A stone saw's table turns on a slewing ring. This part joins the ring to the table's frame.

Datum: turning axis.
- Ring below: inner ring 440 mm bore, twelve M12 bolts at radius 236. Outer ring 650 mm across, twelve M12 bolts at radius 308, tightened from above after the table is on.
- Frame above: tubes 80 mm wide, centred 460 mm out on all four sides.
- Locking: four pressed-in bushes, 25 mm outside, at radius 450, every 90° from -40°.
- Clamp: a 40 mm shoe presses from below at radius 420.
- Switch flags below, 25 mm wide, 490 mm to each side.
- A 360 mm lid above, six M6 screws at radius 167; a cable passes the middle.
- Load 18 kN down, 10 kN m tipping.
- Water must run off outside the pedestal, 390 mm in radius.
- 20 a year.

The ring needs a flat seat, and welding the frame on will warp any plate. So I laser-cut a 25 mm S235 plate, weld it, and only then mill the seat, 2 mm deep. The milling leaves a central boss of 439.9 mm that centres the ring's 440 mm bore. The bolt holes are drilled in a jig on that boss.

The plate is 1,020 mm square, 10 mm beyond the tubes for their welds. The tipping moment pulls the most loaded inner bolt with 4 × 10 kN m / (12 × 0.472 m) = 7 kN, which an M12 bears easily.

One 32 mm hole at radius 308 is enough for all the outer bolts, as the table is turned over each in turn. It lies inside the pedestal's radius, so a 32 mm rubber plug then closes it against the water. A 300 mm bore passes the cable, and the lid's threads are blind to keep water out. Four 40 mm drains near the corners empty outside the pedestal. Four 6.6 mm holes hold the plate down during milling.

The model, in build123d:

```python
"""Turn plate."""

import math
from build123d import *

PITCH = {4: 0.7, 5: 0.8, 6: 1, 8: 1.25, 10: 1.5, 12: 1.75, 13.2: 1.337, 14: 2, 16: 2, 18: 1, 20: 2.5, 21: 1.814, 22: 1.5, 24: 3, 25: 1.5, 30: 1.5, 36: 2}
CLEAR = {4: 4.5, 5: 5.5, 6: 6.6, 8: 9, 10: 11, 12: 13.5, 16: 17.5}  # ISO 273
SEAT = 2
PILOT_FIT = 0.1
RING_BORE = 440
RING_OUTER_R, RING_INNER_R, RING_BOLTS = 308, 236, 12
TURN_SEAT = ((RING_BORE - PILOT_FIT) / 2, 330)
LOCK_R = 450
LOCK_ANGLE = -40
LOCK_D = 25
SOCKET_WAY = 32
TURN_W = 1020
TURN_T = 25
TURN_BORE = 300
TURN_DRAIN_D, TURN_DRAINS = 40, [(x, y) for x in (-385, 385) for y in (-385, 385)]
TURN_CLAMPS = [(x, y) for x in (-400, 400) for y in (-300, 300)]  # screws hold the plate by these holes while its seat is milled
LID_SCREW_R = 167
UP = Rot(0, 0, 0)
HANG = (Align.CENTER, Align.CENTER, Align.MAX)


def polar(r, angle):
    return r * math.cos(math.radians(angle)), r * math.sin(math.radians(angle))


def circle_of(r, count, start=0.0):
    return [polar(r, start + k * 360 / count) for k in range(count)]


def outline(*corners, on=Plane.XY):
    """A closed sketch through its corners; a third number rounds that corner."""
    with BuildSketch(on) as sketch:
        with BuildLine():
            Polyline(*[c[:2] for c in corners], close=True)
        make_face()
        for x, y, radius in [c for c in corners if len(c) == 3]:
            fillet(sketch.vertices().sort_by_distance((x, y, 0))[0], radius)
    return sketch.sketch


def half(*corners):
    """Half the section of a round piece, as radius and height."""
    return outline(*corners, on=Plane.XZ)


def drill(points, d, face=UP, depth=None):
    with Locations(face), Locations(*points):
        Hole(d / 2, depth)


def drill_blind(points, d, face, depth):
    """Holes that end in the drill's point."""
    with Locations(face), Locations(*points):
        Cylinder(d / 2, depth, align=HANG, mode=Mode.SUBTRACT)
        with Locations((0, 0, -depth)):
            Cone(0, d / 2, 0.3 * d, align=HANG, mode=Mode.SUBTRACT)


def tap_drill(d):
    return round(d - PITCH[d], 1)


def tap_blind(points, d, face, depth):
    """Blind threads, drilled three pitches deeper."""
    drill_blind(points, tap_drill(d), face, depth + 3 * PITCH[d])
    drill(points, d, face, depth)


LID_SCREWS = circle_of(LID_SCREW_R, 6)
RING_INNER = circle_of(RING_INNER_R, RING_BOLTS)
INDEX_HOLES, BOLT_WAY = circle_of(LOCK_R, 4, LOCK_ANGLE), polar(RING_OUTER_R, 45)


def ring_seat(inner, outer, z):
    """A faced groove; one of its walls centres a ring of the slewing bearing."""
    revolve(half((inner, z), (outer, z), (outer, z + SEAT), (inner, z + SEAT)), Axis.Z, mode=Mode.SUBTRACT)


with BuildPart() as plate:
    with BuildSketch():
        RectangleRounded(TURN_W, TURN_W, 20)
    extrude(amount=TURN_T)
    ring_seat(*TURN_SEAT, 0)
    drill([(0, 0)], TURN_BORE)
    tap_blind(LID_SCREWS, 6, Pos(Z=TURN_T), 14)
    drill(TURN_DRAINS, TURN_DRAIN_D)  # the tray between the frame's tubes empties outside the pedestal
    drill(TURN_CLAMPS, CLEAR[6])
    drill(RING_INNER, CLEAR[12])
    drill(INDEX_HOLES, LOCK_D)
    drill([BOLT_WAY], SOCKET_WAY)  # turned over each bolt of the outer ring to tighten it

result = plate.part
```
